The rescue drone's battery slides in through a hatch in the tail. This door closes the hatch, keeps the battery pressed home and lets its leads out. Crews open it in the field with one tool.

Datum: centre of the hatch's sill, in the plane of the tail's outer face; x across, z up, y outwards.
- Tail: its face is flat from z 5 up. Below that it rounds off into the sloping chin, so the sill's outer edge lies at y -3.6.
- Hatch: 72 mm wide and 35.5 mm high, with a funnel that adds 0.7 mm at the sides and top at the face.
- Threaded points behind the wall at x ±40, z 17.
- Battery: 70 x 33 mm, 495 g, end face at y -6, standing on the sill. A foam pad 30 x 24 x 3 mm goes between it and the door, squeezed to 2.1 mm.
- A pull tab, 20 mm wide, stands out 20 mm from the battery's end at z 33.
- Leads leave the battery at x -26, z 10 to 18. Their two plugs, the main one of 21 x 10 mm and a smaller balance plug, must pass through the door.

Hold the battery at five times its weight, 25 N. Quantity: 20 a year.

A flat lid would crush the pull tab, so the door is a shallow box. It stands 18 mm out from the tail, which puts its back wall 22.4 mm from the battery's end and clears the 20 mm tab.

It is sintered in PA12 with 1.6 mm walls. At 89 x 40 mm it covers the hatch and its funnel, seen from behind, and reaches the two screw points.

The tail slopes away under the hatch, so a plain lower edge would leave a 3.6 mm slot open under the door along the hatch's whole 72 mm. The lower wall therefore has a lip that runs 3 mm further in, 85 mm wide and 1.6 mm thick like the wall. That leaves less than 1 mm to the sill's edge and still clears the chin. A wedge of about 7 mm² stays open under each side wall, far smaller than the window for the leads.

In the middle, a 30 x 24 mm cup reaches 3.9 mm into the hatch. That is the 6 mm to the battery less the squeezed pad's 2.1 mm. The cup is hollow from outside, so it adds little mass.

The screws sit in 8.6 mm columns. Their heads go down a 6.4 mm bore onto a 2.4 mm floor close to the tail, so short screws do and the columns aren't squeezed over their whole length.

A 16 x 24 mm window beside the cup passes the main plug with 1.5 mm or more to spare on every side.

The model, in CadQuery:

```python
"""Battery door. The brief's datum lies at (0, 147, 54) here; the axes run the same way."""

import cadquery as cq

HULL_W = 91
HULL_L = 294
COVER = 1.6
OUTER, END = HULL_W / 2, HULL_L / 2
M3_CLEAR = 3.4
BOSS_D = 8
TRAY_Z = 54
PACK_L = 104
PACK_H = 33
PACK_Y = 37
DOOR_OUT, DOOR_Z, DOOR_SCREW = 18, (52, 92), (40, 71)
DOOR_LIP = 3  # the sill's edge lies 3.6 inside the tail's face
PAD_W, PAD_H, PAD_T, PAD_SQUEEZE = 30, 24, 3, 0.9  # a foam pad at each end of the pack
PAD_Z, PAD_FITTED = TRAY_Z + PACK_H / 2, PAD_T - PAD_SQUEEZE
LEAD_X, LEAD_Z = -26, 64
MAIN_PLUG_SIZE = (30, 21, 10)
SIDES = (1, -1)


def across(y):
    """The x-z plane at y; it extrudes toward -y."""
    return cq.Workplane("XZ", origin=(0, y, 0))


def span(x, y, z):
    """A box between the given bounds."""
    size = [abs(b - a) for a, b in (x, y, z)]
    return cq.Workplane("XY", origin=(min(x), min(y), min(z))).box(*size, centered=False)


back, face = END + DOOR_OUT, PACK_Y + PACK_L + PAD_FITTED
screws = [(s * DOOR_SCREW[0], DOOR_SCREW[1]) for s in SIDES]

door = (
    span((-OUTER + 1, OUTER - 1), (END, back), DOOR_Z)
    .edges("|Y")
    .fillet(2)
    .cut(span((-OUTER + 1 + COVER, OUTER - 1 - COVER), (END, back - COVER), (DOOR_Z[0] + COVER, DOOR_Z[1] - COVER)))
    .union(span((-OUTER + 3, OUTER - 3), (END - DOOR_LIP, END), (DOOR_Z[0], DOOR_Z[0] + COVER)))  # closes the slot under the hatch
    .union(span((-PAD_W / 2, PAD_W / 2), (face, back), (PAD_Z - PAD_H / 2, PAD_Z + PAD_H / 2)))  # presses the pack home
    .cut(span((-PAD_W / 2 + COVER, PAD_W / 2 - COVER), (face + COVER, back), (PAD_Z - PAD_H / 2 + COVER, PAD_Z + PAD_H / 2 - COVER)))
)

door = (
    door.union(across(END).pushPoints(screws).circle((BOSS_D + 0.6) / 2).extrude(-DOOR_OUT))
    .cut(across(END).pushPoints(screws).circle(M3_CLEAR / 2).extrude(-DOOR_OUT))
    .cut(across(END + 2.4).pushPoints(screws).circle(6.4 / 2).extrude(-DOOR_OUT))
)

# the pack's plugs pass through
plug_slot = (
    across(back)
    .center(LEAD_X, LEAD_Z + 3)
    .rect(MAIN_PLUG_SIZE[2] + 6, MAIN_PLUG_SIZE[1] + 3)
    .extrude(COVER)
    .edges("|Y")
    .fillet(3)
)

result = door.cut(plug_slot)
```
